Three places on a robot arm need the same small buffer, one at the shoulder and two at the elbow. Each is stuck to a flat metal stop face, and a metal lug lands on it when an axis runs past its limit. The narrowest stop face is flat over a width of 24 mm. The stops are set out for a buffer 5 mm thick.

The buffer softens a slow touch and prevents metal from hitting metal. It needn't absorb a crash at full speed: the stop behind it takes the full load, up to 70 kN at the shoulder, and the buffer may be renewed afterwards. It will meet coolant, oil and grease. With 400 arms a year we use 1,200 of them.

Oil and coolant decide the material: NBR stands both. The thickness is given, so a 5 mm sheet is bought and the outline cut by laser. That needs no mould, and a change of size costs nothing.

The pad is 22 × 44 mm, which leaves 1 mm on either side of the narrowest face for placing and gluing it. Its corners have a 3 mm radius, so there is no sharp corner from which it starts to peel.

At the full 70 kN the pressure would be 70,000 / (22 × 44) = 72 MPa. No rubber pad of this size carries that, so it is squeezed flat and the metal behind it takes the load. After such a hit it is scraped off and replaced.

CAD program (CadQuery, mm):

```python
"""Buffer pad."""

import cadquery as cq

BUFFER = (22, 44, 5)

result = cq.Workplane("XY").rect(*BUFFER[:2]).extrude(BUFFER[2]).edges("|Z").fillet(3)
```
